The lower links of a mower's lift turn on this cross bar, which also takes in the lift actuator's force. It hangs between two lugs whose inner faces stand 74 mm either side of the middle. At each end an M12 shoulder screw comes through the lug; its 16 mm shoulder must seat on the bar at 73.5 mm, and its thread is 18 mm long. Two links, 10 mm thick and 40 mm wide, belong at 50.5 to 60.5 mm on either side. Two 6 mm levers, at the middle and 33 mm to the right, must turn with the links; all four get eyes to suit the bar. The actuator pulls the middle lever with up to 3,600 N at 95 mm radius, while a spring on the other then adds about 40 N m the same way. Wet grass surrounds it, and 300 are wanted a year.

The bar is a short torsion shaft that also spaces the links. The actuator's 3,600 N × 0.095 m = 342 N m and the spring's 40 split between the two links, 191 N m each way.

I turn it from S235, since links and levers are to be welded to it. The middle is 30 mm in diameter, where 191 N m gives 36 MPa. It is 101 mm long, and its shoulders set the links at 50.5 mm without a jig measure. The ends are turned to 22 mm: a link 40 mm wide keeps about 9 mm beside such an eye, and the end face still backs the screw's 16 mm shoulder.

The weakest place is this neck, with the M12 hole inside it. There the torsion is about 100 MPa. The actuator's pull also bends it: 1,800 N at each lug, 28.5 mm farther out, make 51 N m, or 54 MPa. Together they count as √(54² + 3 × 100²), about 180 MPa, still within the 225 at which S235 yields in 30 mm bar. The holes are 25 mm deep for 18 mm of thread. At 147 mm overall, the bar leaves 0.5 mm to each lug. Against the wet grass it is painted together with the links and levers once they are welded, with the threads and end faces masked.

The part in CadQuery (millimetres):

```python
"""Link bar, along z from its right end face; the middle between the lugs lies at z = 73.5."""

import cadquery as cq

LUG_X = 74
LINK_X = 50.5
PIVOT_TAP = 25

edge = 0.5
half = LUG_X - 0.5

link = (
    cq.Workplane("XY", origin=(0, 0, half - LINK_X))
    .circle(30 / 2)
    .extrude(2 * LINK_X)
    .edges("%CIRCLE")
    .chamfer(edge)
)

bar = (
    cq.Workplane("XY")
    .circle(22 / 2)
    .extrude(2 * half)
    .union(link)
    .faces(">Z")
    .workplane()
    .hole(12, PIVOT_TAP)
    .faces("<Z")
    .workplane()
    .hole(12, PIVOT_TAP)
    .faces("<Z or >Z")
    .edges()
    .chamfer(edge)
)

result = bar
```
